Design the suspension arm that joins a drive wheel to a front castor on a load-carrying robot, so that both stay on the floor. There is one each side, 1,000 a year, and left and right should be the same piece.

Datum is the pivot axis, 80 mm above the ground.

- Pivot: a hub with a 32 mm seat.
- Drive axle: 149 behind, same height. A reducer mounts on one face and a bearing housing on the other, each with a 56 mm spigot and four M6 on a 76 circle. The tyre's middle is about 52 outboard of the arm's own middle.
- Castor: a 72 mm long mounting pad, centred 136 ahead, upper face 29.5 above. Its wheel trails by 27.
- Stops: 20 mm buffers centred 239 behind, faces 23.2 below and 52 above; they must end the swing at 4 degrees each way.
- The floor plate lies 45 below, open round the axle.
- A tie bar crosses under the arm from 12 to 26 behind, its top 31.2 below.

The wheel carries 775 N and may be pushed sideways with 540 N. A shock puts up to 2.5 kN on a buffer.

All the interfaces lie in one upright plane, so the arm is a single 12.7 mm plate of S235, laser-cut, with hub and castor pad welded on.

The shock governs bending in the plate's own plane: 2.5 kN × 239 mm = 598 N m at the pivot. There the arm is 63 deep less the 32.4 hub hole, which gives about 96 MPa. The nose is worked harder. In reverse the castor's wheel trails forward, 163 mm ahead of the pivot, and answers the buffer with 598 / 0.163 = 3.7 kN. Where the plate steps up, 70 mm behind that wheel's foot, it is only 28.4 deep: 258 N m and about 151 MPa, still below the 235 MPa at which S235 yields. The overhung wheel twists the plate with 775 × 0.052 + 540 × 0.08 = 83 N m, about 28 MPa in shear beside the hub, and the sideways push bends it with about 98 MPa across the hub's hole.

Reducer and housing centre in the same 56 mm hole, so their axes agree. That hole is bored, since a laser edge is no seat for a spigot. Both its edges are chamfered 0.3 mm, since a spigot enters from each face; a chamfer on one face alone would leave the other spigot a sharp edge to start on. A 96 mm round boss surrounds it and carries the four 6.6 mm screw holes.

The nose steps up to sit on the castor pad. The tail tapers from about 54 to 40 mm. Its edges are angled so that each lies flat on its buffer at 4 degrees. With no bends and through holes only, the plate serves either side. The welded arm does not: its hub stands out 37 mm on the outboard face and 10 on the other, so hubs and pads are welded on left- and right-handed.

The part in CadQuery (millimetres):

```python
"""Rocker. Castor at the nose, drive wheel behind the pin; the tapered tail swings between two buffers.

Drawn at its height and length in the robot: the front is -y, the ground is z = 0, and the pivot axis lies at y = -184, z = 80.
"""

import math
import cadquery as cq

AXLE_Y = -35  # drive axle
SILL_Z = 27
WALL = 3
T48 = 4.76
T95 = 9.53
T127 = 12.7
CLEAR = {3: 3.4, 4: 4.5, 5: 5.5, 6: 6.6, 8: 9}  # clearance holes, ISO 273
WHEEL_D = 160
AXLE_Z = WHEEL_D / 2
FRONT_CASTOR_Y = -320
FLOOR_Z = SILL_Z + WALL
FLOOR_TOP = FLOOR_Z + T48
PIVOT_Y = -184
PIVOT_Z = 80
ARM_FOOT = 52
SWING = 4
HUB_SEAT = 32
BUFFER_D = 20
BUFFER_H = 10
BUFFER_ARM = 239
JAW_LOW = FLOOR_TOP + 12
JAW_HIGH = 142
CASTOR_H = 100
SPIGOT_D = 56
DRIVE_PCD = 76


def rounded_polygon(points, thickness):
    """A plate through (y, z) or (y, z, corner radius)."""
    plate = cq.Workplane("YZ").polyline([p[:2] for p in points]).close().extrude(thickness)
    for p in points:
        if len(p) > 2 and p[2]:
            corner = cq.selectors.NearestToPointSelector((thickness / 2, p[0], p[1]))
            plate = plate.edges("|X").edges(corner).fillet(p[2])
    return plate


PAD_SEAT = CASTOR_H + T95
HUB_HOLE = HUB_SEAT + 0.4


def stop_face(arm, buffer_z, swing):
    """The height, so far from a pin, of an edge that lies flat on a buffer's face at the end of the swing."""
    way, turn = math.copysign(1, buffer_z - PIVOT_Z), math.radians(swing)
    return PIVOT_Z + way * ((abs(buffer_z - PIVOT_Z) - 0.02) / math.cos(turn) - arm * math.tan(turn))


nose, boss = FRONT_CASTOR_Y - 36, 48
root, tip = AXLE_Y - PIVOT_Y, BUFFER_ARM + BUFFER_D / 2 + 5
low, high = JAW_LOW + BUFFER_H, JAW_HIGH - BUFFER_H
tail = [(PIVOT_Y + arm, stop_face(arm, z, SWING), r) for arm, z, r in ((root, low, 0), (tip, low, 2), (tip, high, 2), (root, high, 0))]
bolt_pitch = DRIVE_PCD / math.sqrt(2)

rocker = (
    rounded_polygon([(nose, PAD_SEAT), (FRONT_CASTOR_Y + 50, PAD_SEAT, 12), (PIVOT_Y - 50, ARM_FOOT, 15), (AXLE_Y, ARM_FOOT), (AXLE_Y, 115),
                     (PIVOT_Y - 35, 115, 40), (FRONT_CASTOR_Y + 55, 140, 40), (nose, 124, 6)], T127)
    .union(rounded_polygon(tail, T127))
    .union(cq.Workplane("YZ").center(AXLE_Y, AXLE_Z).circle(boss).extrude(T127))
)
rocker = (
    rocker.faces(">X").workplane(origin=(T127, 0, 0))
    .pushPoints([(PIVOT_Y, PIVOT_Z)]).hole(HUB_HOLE)
    .pushPoints([(AXLE_Y, AXLE_Z)]).hole(SPIGOT_D)
    .center(AXLE_Y, AXLE_Z).rarray(bolt_pitch, bolt_pitch, 2, 2).hole(CLEAR[6])
)
rocker = (
    rocker.edges("%CIRCLE")
    .filter(lambda e: abs(e.radius() - SPIGOT_D / 2) < 0.01)
    .chamfer(0.3)  # a spigot enters from each face
)

result = rocker
```
